A drone's electronics sit in a tub under a thin plastic cover, and this seal closes the joint between them against rain and dust to IP65.

- Gap between the two flat rims: 2 mm. The tub's rim is 2.8 mm wide, the cover's 2 mm, flush at their outer edges.
- Outer edge, from the centre, 0.4 mm inside this line: (0, −153), (36, −150.5), (47, −136), (100.5, −101), (104, 0), (91, 101), (45, 138), (33.5, 150), (0, 153), mirrored in x. Nose, sides and tail are arcs.
- Six shoulders join it, every 60° from +x: (80, ±44.5) to (154.5, ±27.5), outer corners rounded 2.5 mm.
- Six screws at radius 145 mm hold the cover, which is 2 mm thick and must not bow between them.
- It stays in place when the cover comes off. −10 to 40 °C. 3,000 a year.

The cover is the weak partner: it is 2 mm thick and held only every 145 mm. A firm rubber ring would lift its rim between the screws. I take soft closed-cell EPDM sponge, 3 mm thick, which the 2 mm gap squeezes by a third. That leaves some squeeze where the cover bows.

The ring is 4 mm wide and flush with the outer edge. It covers both rims and overhangs the tub's inner edge by about 1.2 mm, so a small error in laying it still leaves the cover's narrow rim on foam.

It is flat, so a steel-rule die cuts it from sheet in one piece, without a joint that could leak. The underside is self-adhesive and stays on the tub when the cover is lifted.

The part in CadQuery (millimetres):

```python
"""Gasket. Flat ring of soft closed-cell EPDM sponge (ASTM D1056 2A1), self-adhesive below, which the canopy's thin rim squeezes all round"""

import math
import cadquery as cq

DRAFT = 1  # degrees: how far the tub's wall leans in from its crease up to its rim
SLOPE = math.tan(math.radians(DRAFT))
CREASE = 26
RIM = 47.5
RIM_IN = (RIM - CREASE) * SLOPE
HALF_HULL = [(0, -153), (36, -150.5), (47, -136), (100.5, -101), (104, 0), (91, 101), (45, 138), (33.5, 150), (0, 153)]
HULL = HALF_HULL + [(-x, y) for x, y in HALF_HULL[-2:0:-1]]
SHOULDER_R, SHOULDER_HALF, SHOULDER_ROOT, SHOULDER_ROOT_HALF, SHOULDER_ROUND = 154.5, 27.5, 80, 44.5, 2.5
SHOULDER = [(SHOULDER_ROOT, -SHOULDER_ROOT_HALF), (SHOULDER_R, -SHOULDER_HALF), (SHOULDER_R, SHOULDER_HALF), (SHOULDER_ROOT, SHOULDER_ROOT_HALF)]
GASKET_T = 3
GASKET_W = 4
ARMS = 6


def inset(points, by):
    """A counter-clockwise polygon with every side moved in."""
    moved = []
    for a, b, c in zip(points[-1:] + points[:-1], points, points[1:] + points[:1]):
        n, m = (cq.Vector(p[1] - q[1], q[0] - p[0]).normalized() for p, q in ((a, b), (b, c)))
        corner = cq.Vector(*b) + (n + m) * (by / (1 + n.dot(m)))
        moved.append((corner.x, corner.y))
    return moved


def hull(by, height):
    p = inset(HULL, by)
    outline = cq.Workplane("XY").moveTo(*p[-1])
    for k in range(0, len(p), 4):  # nose, sides and tail are arcs
        outline = outline.threePointArc(p[k], p[k + 1]).lineTo(*p[k + 2]).lineTo(*p[k + 3])
    return outline.close().extrude(height)


def shoulder(by, height, rounded):
    body = cq.Workplane("XY").polyline(inset(SHOULDER, by)).close().extrude(height)
    if rounded:
        body = body.edges("|Z").edges(">X").fillet(SHOULDER_ROUND)
    return body


def rim(by, height):
    body = hull(by, height)
    arm = shoulder(by, height, by < SHOULDER_ROUND)
    for k in range(ARMS):
        body = body.union(arm.rotate((0, 0, 0), (0, 0, 1), k * 360 / ARMS))
    return body


result = rim(RIM_IN, GASKET_T).cut(rim(RIM_IN + GASKET_W, GASKET_T))
```
